- Job: closes the rear of a drone's battery box and keeps the battery in. Crews open it in the field without tools.
- Datum: the door's centre, on the box's outer face; x across, z up.
- Door: 98 wide, 88 high. M3 inserts in the box at x ±55, z 0.
- Battery tray: 1.9 mm thick, its underside at z = -40. Its end lies 5 mm inside the face.
- Two 6 mm battery leads, 12 mm apart, leave at z = 33. They stay connected to the pack as it slides out.
- The battery warms up and needs air.
- Load: pack and tray, 2.1 kg at 2 g, push out with 41 N.
- Room: hangers beside the door leave x ±61.
- 25 a year.

Two jobs meet here: holding 41 N and letting go quickly. Thumb screws through holes at ±55 mm do the second. For the first, a 60 mm wide stop on the inside reaches 4.5 mm in, right behind the tray's edge, so the tray has only 0.5 mm of play.

The plate is 119 x 94 x 3 mm, wide enough for the screws and clear of the hangers. A 2 mm lip, 0.3 mm smaller than the door on each side, centres it.

The leads leave by a notch 22 mm wide that is open at the top, so the hatch comes off without unthreading them. Seven slots, 4 x 16 mm, let warm air out. Notch and slots also let rain in, which I accept for the cooling.

At 25 a year it is printed in PA12, with stop, lip and slots in one piece.

The part in build123d (millimetres):

```python
"""Hatch. Lies in x and y with its outside up; its stop keeps the battery tray in."""

from build123d import *

PLATE_T = 1.9
M3_CLEAR = 3.4
BOX_L = 224
HATCH_W, HATCH_H, HATCH_T, DOOR_W, DOOR_H, HATCH_SCREW_X, HATCH_Z = 119, 94, 3, 98, 88, 55, 384
LEAD_GATE_W = 22
LEAD_GATE_Z = 417
SLIDE_L = 214
SLIDE_Z = 344
SLIDE_PLAY = 0.5
UP, DOWN = (Align.CENTER, Align.CENTER, Align.MIN), (Align.CENTER, Align.CENTER, Align.MAX)
CUT = Mode.SUBTRACT


def rounded(width, length, radius, z=0.0, at=(0, 0)):
    """A rectangle with round corners, lying at height z."""
    with BuildSketch(Plane.XY.offset(z)) as sketch:
        with Locations(at):
            RectangleRounded(width, length, radius)
    return sketch.sketch


def facing(point, way):
    """A place at the point whose z axis looks along the way."""
    return Location(Plane(origin=point, z_dir=way))


def level(points, z, way=1):
    """Places at one height that look up, or down."""
    return [facing((x, y, z), (0, 0, way)) for x, y in points]


def holes(places, d, depth):
    with Locations(*places):
        Cylinder(d / 2, depth, align=DOWN, mode=CUT)


def block(x0, x1, y0, y1, z0, z1, mode=Mode.ADD):
    with Locations((min(x0, x1), min(y0, y1), min(z0, z1))):
        Box(abs(x1 - x0), abs(y1 - y0), abs(z1 - z0), align=Align.MIN, mode=mode)


with BuildPart() as hatch:
    extrude(rounded(HATCH_W, HATCH_H, 5), HATCH_T)
    chamfer(hatch.edges().group_by(Axis.Z)[-1], 1)
    depth = (BOX_L - SLIDE_L) / 2 - SLIDE_PLAY
    extrude(rounded(DOOR_W - 0.6, DOOR_H - 0.6, 1), -3.8)
    extrude(rounded(DOOR_W - 4.6, DOOR_H - 4.6, 1), -3.8, mode=CUT)
    block(-30, 30, -DOOR_H / 2 + 0.3, SLIDE_Z + PLATE_T + 1 - HATCH_Z, -depth, 0)
    holes(level([(-HATCH_SCREW_X, 0), (HATCH_SCREW_X, 0)], HATCH_T), M3_CLEAR, HATCH_T)
    extrude(rounded(LEAD_GATE_W, 40, 4, -depth, (0, LEAD_GATE_Z - HATCH_Z + 16)), depth + HATCH_T, mode=CUT)
    with Locations((0, 14, 0)):
        with GridLocations(9, 0, 7, 1):
            Box(4, 16, HATCH_T, align=UP, mode=CUT)

result = hatch.part
```
